An indoor camera drone needs an upper cover that closes the body over its boards and holds the camera. Floor z = 0, nose toward −y, millimetres.

- Lower shell: meets it at z = 25.2, stepping down to 16 ahead of y = −16. Cooling air comes in through its floor.
- Guard rings: radius 26 about (±37.5, ±32). The front pair's arms, 3.8 wide at z = 20 and 4.15 at their top, run inward at 37° below z = 25.
- Frame seats: at (±13.1, ±10.3), 3.2 across, floor z = 19.3; 1.4 screws reach 4.4 above it.
- Video module: 1.4 screws at (6, 10) and (−6, −10), top face z = 30.5; they reach 3.2 above it. Its 0.9 W must escape.
- Camera: 8.6 square box, front at y = −29.5; 8 mm barrel on to −32.5; centre z = 22.5. The frame presses it forward through a foam pad.
- Top below z = 40.
- Falls of 1 m.
- 50,000 a year, simple tooling.

I mould it in ABS, which makes a stiff thin shell and takes thread-forming screws. The walls are 1.0 mm. The roof is 1.15 mm because it leads the melt from the tail gate to the nose.

The flanks are cut to a 26.4 mm radius round the 26 mm rings, and two notches clear the front arms. Everything inside hangs from the roof and drafts downward, including four bosses for the frame, two for the video module, and two cheeks that keep the camera upright. Four keys reach past the seam inside the lower shell's wall and keep the two skins in line.

Only two features cross the mould's opening direction, and each takes a slide. One is the 8.2 mm lens hole with its raised rim. The other is a row of five vents, 1.8 × 3.4 mm, high in the tail where warm air collects. The roof peaks at z = 35.5.

CAD program (CadQuery, mm):

```python
"""Canopy."""

import math
import cadquery as cq

DRAFT = 0.7
CORNERS = {"front left": (1, -1), "front right": (-1, -1), "rear right": (-1, 1), "rear left": (1, 1)}
ROTOR_X, ROTOR_Y = 37.5, 32
RING_R = 26
ARM_ANGLE = 37
ARM_DRAFT = 2
ROOT_TOP = 25
ROOT_W = 3.8
DECK_TOP = 20
LUG_LOW = 17.7
LUG_SEAT = 19.3
LONG_SCREW = 6
SHORT_SCREW = 4
PILOT_D = 1.0
BOSS_D = 3.1
TIP_ROOM = 0.6
LEAD_IN = 0.25
SEAT_DRAFT = 10
CANOPY_SCREW = (13.1, 10.3)
WALL, EDGE_R = 1.0, 1.1
ROOF_WALL = 1.15  # it leads the melt from the tail to the nose
SEAM, SEAM_GAP = 25.2, 0.1
NOSE_SEAM, SEAM_STEP = 16, (-15.5, -16.1)  # the shells part low on the nose, so that each leaves its mould
SCALLOP_R = RING_R + 0.4
WAIST_X, WAIST_Y, WAIST_R, WAIST_LEAN = 14.5, 6.2, 3.5, 5
SHOULDER_X, SHOULDER_R = 20.2, 1.6
NOSE_Y, TAIL_Y, NOSE_ROUND, TAIL_ROUND, HULL_X = -32, 31.3, 4, 2.5, 22
CREASE_X, CROWN, FACET_STEEP, FACET_FLAT, FACET_W = 9, 0.35, 35, 17, 3.5
ROOF = [(-32.2, 13), (-32.1, 17), (-31.9, 21.5), (-31.5, 25.5), (-30.5, 29), (-28, 32), (-23.5, 33.9), (-15, 35), (-4, 35.5),
        (7, 35.5), (16, 35.1), (23, 34.4), (27.7, 33.4), (30.1, 31.6), (31, 28.7), (31.3, 25), (31.5, 19.5), (31.7, 13)]
LENS_Z, BEZEL_D, LENS_RIM_D, LENS_FACE = 22.5, 8, 9.6, -32.4
LENS_BLEND = (1.5, 2)  # the rim flares into the nose: outward and back
NOTCH_PLAY = 0.2
CANOPY_KEYS = (14, 22)
KEY_W, KEY_DEPTH, KEY_H, KEY_PLAY = 1.3, 1.3, 1.3, 0.12
VENTS = 5
VENT_PITCH = 3.2
TAIL_VENT_W, TAIL_VENT_H, TAIL_VENT_Z, TAIL_VENT_Y = 1.8, 3.4, 28.8, 27
RIB_T = 1.0
CAMERA_BOX = 8.6
CAMERA_SEAT = -29.5
CHEEK_END, CHEEK_LOW, CHEEK_T = -26.5, 18, 1.2
MODULE_T = 0.8
VIDEO_Z = 29.7
VIDEO_SCREW = (6, 10)
LENS_HOLE_D = BEZEL_D + 0.2
VIDEO_SCREWS = [(side * VIDEO_SCREW[0], side * VIDEO_SCREW[1]) for side in (1, -1)]


def tan(angle):
    return math.tan(math.radians(angle))


def four(x, y):
    return [(sx * x, sy * y) for sx, sy in CORNERS.values()]


def duct_place(corner, angle=ARM_ANGLE):
    """On a rotor's axis, with x toward the body: along its arm, or at another angle."""
    sx, sy = CORNERS[corner]
    return cq.Location((sx * ROTOR_X, sy * ROTOR_Y, 0), (0, 0, 1), math.degrees(math.atan2(-sy * tan(angle), -sx)))


def pegs(places, root, tip, d, draft=DRAFT):
    """Bosses or cored holes from level root to level tip, d across at the tip."""
    height = abs(tip - root)
    peg = cq.Solid.makeCone(d / 2 + height * tan(draft), d / 2, height,
                            cq.Vector(0, 0, root), cq.Vector(0, 0, math.copysign(1, tip - root)))
    return cq.Workplane("XY").pushPoints(places).eachpoint(lambda place: peg.moved(place), combine=True)


def pilots(places, mouth, floor):
    """Pilot holes for the thread-forming screws, each with its lead-in."""
    lead_in = pegs(places, mouth, mouth + math.copysign(LEAD_IN, floor - mouth), PILOT_D, 45)
    return pegs(places, mouth, floor, PILOT_D).union(lead_in)


def rib(x, y, width, length, root, tip, draft=DRAFT, angle=0):
    """A rib or notch from level root to level tip, width by length at the tip."""
    grow = 2 * abs(tip - root) * tan(draft)
    return (
        cq.Workplane("XY", origin=(x, y, root))
        .transformed(rotate=(0, 0, angle))
        .rect(width + grow, length + grow)
        .workplane(offset=tip - root)
        .rect(width, length)
        .loft(ruled=True)
        .val()
    )


def knee(x, at, blend):
    """Nothing inside |x| = at, rising one to one outside it; blend rounds the corner."""
    return (math.hypot(abs(x) - at, blend) + abs(x) - at - math.hypot(at, blend) + at) / 2


def roof_drop(x):
    """A flat spine, a crease, and a facet that eases out toward the shoulder."""
    crown = CROWN * min(abs(x) / CREASE_X, 1) ** 2
    return crown + tan(FACET_STEEP) * knee(x, CREASE_X, 0) - (tan(FACET_STEEP) - tan(FACET_FLAT)) * knee(x, CREASE_X + FACET_W, 1.5)


def corner_setback(x, at_side):
    return 2 * at_side * math.tanh(0.55 * (abs(x) / (ROTOR_X - SCALLOP_R)) ** 3)


def hull(centre_line, sag, inset, creases):
    """The centre line lofted across the body, shortened at nose and tail and flattened by sag, with an edge at each crease."""
    def shift(curve, x):
        return curve(x) + inset * math.hypot(1, curve(x + 0.5) - curve(x - 0.5))

    base = centre_line[0][1]
    height = max(abs(z - base) for _, z in centre_line)
    along = [0.0]
    for start, end in zip(centre_line, centre_line[1:]):
        along.append(along[-1] + math.dist(start, end))
    sections, ends = {}, [-HULL_X, *creases, HULL_X]
    for x in range(-HULL_X, HULL_X + 1):
        nose = 1 + shift(lambda u: corner_setback(u, NOSE_ROUND), x) / NOSE_Y
        tail = 1 - shift(lambda u: corner_setback(u, TAIL_ROUND), x) / TAIL_Y
        high = 1 - shift(sag, x) / height
        points = [cq.Vector(x, y * (nose if y < 0 else tail), base + (z - base) * high) for y, z in centre_line]
        sections[x] = cq.Wire.assembleEdges([
            cq.Edge.makeSpline(points, parameters=along),
            cq.Edge.makeLine(points[-1], points[0]),
        ])
    parts = [cq.Solid.makeLoft([sections[x] for x in range(start, end + 1)]) for start, end in zip(ends, ends[1:])]
    return cq.Workplane(obj=parts[0].fuse(*parts[1:]).clean())


def plan(z, inset):
    """The flanks at level z: a scallop round each ring, a shoulder beside it, and the waist."""
    scallop, waist = (inset + (z - SEAM) * tan(lean) for lean in (DRAFT, WAIST_LEAN))
    run = SHOULDER_X - WAIST_X
    rise = ROTOR_Y - math.sqrt(SCALLOP_R ** 2 - (ROTOR_X - SHOULDER_X) ** 2) - WAIST_Y
    x, y = WAIST_X - waist, WAIST_Y + waist * math.tan(math.atan2(run, rise) / 2)
    hollow = [(x, -y), (x + 3 * run, -y - 3 * rise), (x + 3 * run, y + 3 * rise), (x, y), (x, -y)]
    outline = (
        cq.Sketch()
        .rect(2 * SHOULDER_X + 14, 2 * ROTOR_Y + 8)
        .polygon(hollow, mode="s")
        .polygon([(-px, -py) for px, py in hollow], mode="s")
        .push(four(ROTOR_X, ROTOR_Y))
        .circle(SCALLOP_R + scallop, mode="s")
        .reset()
        .clean()
        .vertices()
        .filter(lambda v: y + 1 < abs(v.Y) < ROTOR_Y - 1)
        .fillet(SHOULDER_R - inset)
        .reset()
        .vertices()
        .filter(lambda v: abs(abs(v.Y) - y) < 0.01)
        .fillet(WAIST_R + inset)
        .reset()
    )
    return outline.faces().val().outerWire().moved(cq.Location((0, 0, z)))


def canopy_skin(inset=0.0):
    flanks = cq.Solid.makeLoft([plan(z, inset) for z in (NOSE_SEAM - 2, 37)], True)
    roof = hull(ROOF, lambda x: roof_drop(x) + inset * (ROOF_WALL / WALL - 1), inset, (-CREASE_X, CREASE_X))
    body = cq.Workplane(obj=flanks).intersect(roof)
    if not inset:
        body = (
            body.faces("%BSPLINE")
            .filter(lambda face: face.BoundingBox().ylen > TAIL_Y)
            .edges()
            .filter(lambda edge: edge.BoundingBox().zlen > 1 and abs(edge.Center().x) > CREASE_X + 1)
            .fillet(EDGE_R)
        )
    return body


def under_seam(lift, reach=60):
    """All below the seam, which steps down behind the front arms and passes under the lens."""
    return (
        cq.Workplane("YZ")
        .polyline([(-reach, -reach), (reach, -reach), (reach, SEAM + lift), (SEAM_STEP[0], SEAM + lift),
                   (SEAM_STEP[1], NOSE_SEAM + lift), (-reach, NOSE_SEAM + lift)])
        .close()
        .extrude(reach, both=True)
    )


def canopy_notches():
    width = ROOT_W + 2 * ((ROOT_TOP - DECK_TOP) * tan(ARM_DRAFT) + NOTCH_PLAY)
    notch = rib(SCALLOP_R + WALL / 2, 0, 3, width, NOSE_SEAM - 1, SEAM + SEAM_GAP / 2)
    return [notch.moved(duct_place(corner)) for corner in ("front left", "front right")]


def seam_keys(angles, root):
    """The ribs that run from level root along a shell's wall to its rim, and the keys on their ends."""
    ribs, keys, way = [], [], math.copysign(1, SEAM - root)
    for corner, (_, sy) in CORNERS.items():
        place, rim = duct_place(corner, angles[sy > 0]), (SEAM if sy > 0 else NOSE_SEAM) - way * SEAM_GAP / 2
        middle, taper = SCALLOP_R + WALL + KEY_PLAY + KEY_DEPTH / 2, 2 * KEY_H * tan(SEAT_DRAFT / 2)
        ribs.append(rib(middle - 0.15, 0, KEY_DEPTH + 0.4, KEY_W + 0.1, root, rim).moved(place))
        keys.append(rib(middle, 0, KEY_DEPTH - taper, KEY_W - taper, rim, rim + way * KEY_H, SEAT_DRAFT / 2).moved(place))
    return ribs + keys


def tail_vents():
    depth = TAIL_Y + 1 - TAIL_VENT_Y
    grow = 2 * depth * tan(DRAFT)
    slot = (
        cq.Workplane("XZ", origin=(0, TAIL_VENT_Y, TAIL_VENT_Z))
        .slot2D(TAIL_VENT_H, TAIL_VENT_W, 90)
        .workplane(offset=-depth)
        .slot2D(TAIL_VENT_H + grow, TAIL_VENT_W + grow, 90)
        .loft(ruled=True)
        .val()
    )
    return cq.Workplane("XY").rarray(VENT_PITCH, 1, VENTS, 1).eachpoint(lambda place: slot.moved(place), combine=True)


def lens_rim():
    lip, root = (LENS_RIM_D / 2, LENS_FACE), (LENS_RIM_D / 2 + LENS_BLEND[0], LENS_FACE + LENS_BLEND[1])
    corners = [cq.Vector(*point) for point in (root, (0, root[1]), (0, LENS_FACE), lip)]
    edges = [cq.Edge.makeLine(start, end) for start, end in zip(corners, corners[1:])]
    edges.append(cq.Edge.makeTangentArc(corners[-1], cq.Vector(tan(8), 1), corners[0]))
    rim = cq.Wire.assembleEdges(edges)
    rim = rim.fillet2D(0.35, [min(rim.Vertices(), key=lambda v: math.dist((v.X, v.Y), lip))])
    return cq.Workplane(obj=rim).toPending().revolve(360, (0, 0, 0), (0, 1, 0)).translate((0, 0, LENS_Z))


def make_canopy():
    roof = max(z for _, z in ROOF)
    fittings = pegs(four(*CANOPY_SCREW), roof, LUG_SEAT, BOSS_D)
    for part in seam_keys(CANOPY_KEYS, roof):
        fittings = fittings.union(part)
    for sx, sy in CORNERS.values():
        fittings = fittings.union(
            rib(sx * (CANOPY_SCREW[0] + 1.6), sy * (CANOPY_SCREW[1] - 1.6), 3, RIB_T, roof, SEAM + 0.6, angle=-45 * sx * sy))
    fittings = fittings.union(pegs(VIDEO_SCREWS, roof, VIDEO_Z + MODULE_T, BOSS_D))
    fittings = fittings.union(
        rib(0, CAMERA_SEAT - 2.06, CAMERA_BOX + 1, 4, roof, LENS_Z - LENS_HOLE_D / 2 - CHEEK_T, 0.55))
    for side in (1, -1):  # cheeks keep the camera upright
        fittings = fittings.union(
            rib(side * (CAMERA_BOX / 2 + 0.2 + CHEEK_T / 2), CHEEK_END - 3, CHEEK_T, 6, roof, CHEEK_LOW))
    fittings = fittings.intersect(canopy_skin(WALL / 2))

    canopy = canopy_skin().union(lens_rim()).cut(canopy_skin(WALL)).cut(under_seam(SEAM_GAP / 2))
    for notch in canopy_notches():
        canopy = canopy.cut(notch)
    lens_hole = cq.Workplane("XZ", origin=(0, CAMERA_SEAT + 0.1, LENS_Z)).circle(LENS_HOLE_D / 2).extrude(4)
    return (
        canopy.union(fittings)
        .cut(lens_hole)
        .cut(tail_vents())
        .cut(pilots(four(*CANOPY_SCREW), LUG_SEAT, LUG_LOW + LONG_SCREW + TIP_ROOM))
        .cut(pilots(VIDEO_SCREWS, VIDEO_Z + MODULE_T, VIDEO_Z + SHORT_SCREW + TIP_ROOM))
    )


result = make_canopy()
```
